Please design the carrier for the power supply inside a spotlight's round housing.

Origin: centre of the supply's base, y along the lamp. The supply measures 86 × 160 × 43 mm and weighs 640 g. It has M4 threads, 5.5 mm deep, in its base at x ±30, y ±50. The housing offers four posts with M3 threads, at x ±48, y −9 and y 59. Pillars with 6 mm M3 studs stand on the carrier over these posts; they hold it down and carry a circuit board above the supply.

At this level the housing's screw bosses leave a width of 108 mm, centred on the axis. Count on ten times the supply's weight, 63 N. Dry indoor air, up to 40 °C. Supply and carrier go in together from above. Yearly need: 2,000.

The supply's threads and the housing's posts do not line up, so something flat must join the two patterns. A plain sheet, 105 × 130 mm, is enough: it covers all eight holes and drops into the 108 mm width. The supply is stiff and may overhang by 15 mm at each end.

The sheet is 1.52 mm galvanised steel, laser-cut and tumbled. It needs no bends and no paint. The front supply screws lie 41 mm ahead of the front posts. With half of the 63 N there, the moment is 1.3 N m, and the sheet sees about 34 MPa across the post holes, far below yield.

The thickness also suits the screws: an M4 × 6 reaches 4.5 mm into the supply's 5.5 mm threads, and the pillars' studs keep 4.5 mm in the posts. The holes are 4.5 and 3.4 mm, and the corners have a 4 mm radius.

CAD program (CadQuery, mm):

```python
"""Tray.

z = 0 is the sheet's underside; the supply's base lies on its top, at z = 1.52.
POSTS and SUPPLY_Y give y from the lamp's own origin; the sheet is drawn about the supply's centre.
"""

import cadquery as cq

CLEAR = {3: 3.4, 4: 4.5, 6: 6.6}
POSTS = [(x, y) for x in (-48, 48) for y in (226, 294)]
SUPPLY_Y = 235
TRAY_SIZE = (105, 130)
TRAY_T = 1.52
SUPPLY_HOLES = [(x, y) for x in (-30, 30) for y in (-50, 50)]

tray = (
    cq.Workplane("XY")
    .rect(*TRAY_SIZE)
    .extrude(TRAY_T)
    .edges("|Z")
    .fillet(4)
)
tray = tray.cut(
    cq.Workplane("XY")
    .pushPoints(SUPPLY_HOLES)
    .circle(CLEAR[4] / 2)
    .extrude(TRAY_T)
)
tray = tray.cut(
    cq.Workplane("XY")
    .pushPoints([(x, y - SUPPLY_Y) for x, y in POSTS])
    .circle(CLEAR[3] / 2)
    .extrude(TRAY_T)
)

result = tray
```
